This plate connects a bought swivel castor to the arm that carries it, at the rear of an indoor drive base.

- Datum: the castor's swivel axis; x forward, y outward.
- Castor, below: top plate 52 (x) × 70 (y), 6 mm thick, with holes for M6 × 14 screws at x = ±17, y = ±26. The screws go in from underneath.
- Arm, above: an upright steel plate 12 mm thick, running along x, with its middle at y = -8. It can be shaped to suit at its lower edge.
- Load: 900 N upward from the castor, whose wheels touch the floor 20 mm off the swivel axis, in any direction.
- Volume: 600 a year.

The castor needs a flat seat and four threads; the arm offers only a 12 mm edge, 8 mm off centre. An 8 mm S355 plate, laser-cut to 56 × 76, covers the castor's top plate with 2 to 3 mm to spare all round.

Each end has a notch 6 mm deep and 12.2 wide at y = -8. The arm's fingers drop into them, which sets the pad's position and squareness before welding.

Between the notches 44 mm of width remains. With the castor turned outward, the outer screw row takes 900 × 46 / 52 = 796 N. It lies 28 mm from the arm's face, so the moment is 22.3 N m and the stress 22,300 / 469 = 48 MPa.

The thickness also matches the screws: 14 mm less the castor's 6 leaves 8 mm of thread, and no tip stands out on top. The threads are cut after welding.

The part in FreeCAD (millimetres):

```python
"""Castor pad. Its notches take the castor arm."""

import FreeCAD as App
import Part
from FreeCAD import Vector

SIDES = (1, -1)  # left, right; also front, rear
REAR_Y = 184
CASTOR_BOLTS = (52, 34)
ARM_Y = 176
ARM_T = 12
PAD_T = 8
PAD_NOTCH = 6
TAB_PLAY = 0.2
CASTOR_PAD = (56, 76)


def grid(size, at=(0, 0)):
    return [(at[0] + i * size[0] / 2, at[1] + j * size[1] / 2) for i in SIDES for j in SIDES]


def along(at, size):
    """Two points that lie size = (dx, dy) apart, here the middles of the notches' mouths."""
    return [(at[0] + s * size[0] / 2, at[1] + s * size[1] / 2) for s in SIDES]


CASTOR_HOLES = grid(CASTOR_BOLTS[::-1])

plate = Part.makeBox(*CASTOR_PAD, PAD_T, Vector(-CASTOR_PAD[0] / 2, -CASTOR_PAD[1] / 2, -PAD_T / 2))
plate = plate.makeFillet(4, [e for e in plate.Edges if e.BoundBox.ZLength > PAD_T / 2])

notch = (2 * PAD_NOTCH, ARM_T + TAB_PLAY)
for x, y in along((0, ARM_Y - REAR_Y), (CASTOR_PAD[0], 0)):
    plate = plate.cut(Part.makeBox(*notch, PAD_T, Vector(x - notch[0] / 2, y - notch[1] / 2, -PAD_T / 2)))
for x, y in CASTOR_HOLES:
    plate = plate.cut(Part.makeCylinder(6 / 2, PAD_T, Vector(x, y, -PAD_T / 2)))

result = plate
Part.show(result)
```
